At the end of the opening stroke of an air gripper, something has to stop the piston softly against the cylinder's end wall, up to 120 times a minute, and then carry 220 N for as long as the air stays on. The part sits on the piston's 19 mm shoulder, in a neck 10 mm in diameter and 2 mm long, and is fitted over the 10.9 mm rod above it. The end wall is flat from 11.6 mm diameter out to the 20 mm bore. Metal parts beyond have 0.46 mm of clearance when contact begins, so the part must give clearly less than that. It meets grease and filtered air; 20,000 are needed a year.

The stop must be soft enough to quiet the blow and stiff enough to protect a 0.46 mm gap. A plain urethane ring does both. Its bore is 10 mm, the size of the neck, so it stretches 9 percent over the rod and then stays put without glue.

With an outside diameter of 17 mm, the ring meets the wall over 0.785 x (17² - 11.6²) = 121 mm², so 220 N is only 1.8 MPa. I expect it to give 0.10 to 0.14 mm, which has to be tested. The 1.5 mm left to the bore lets the rubber bulge without rubbing. At 2 mm thick it fills the neck. Both faces are the same, so it can't go on the wrong way up. It is injection moulded through a gate at its outer edge, which touches nothing.

The model, in CadQuery:

```python
"""Bumper."""

import cadquery as cq

BUMPER_T, BUMPER_ID, BUMPER_OD = 2, 10, 17

result = (
    cq.Workplane("XY")
    .circle(BUMPER_OD / 2)
    .circle(BUMPER_ID / 2)
    .extrude(BUMPER_T)
)
```
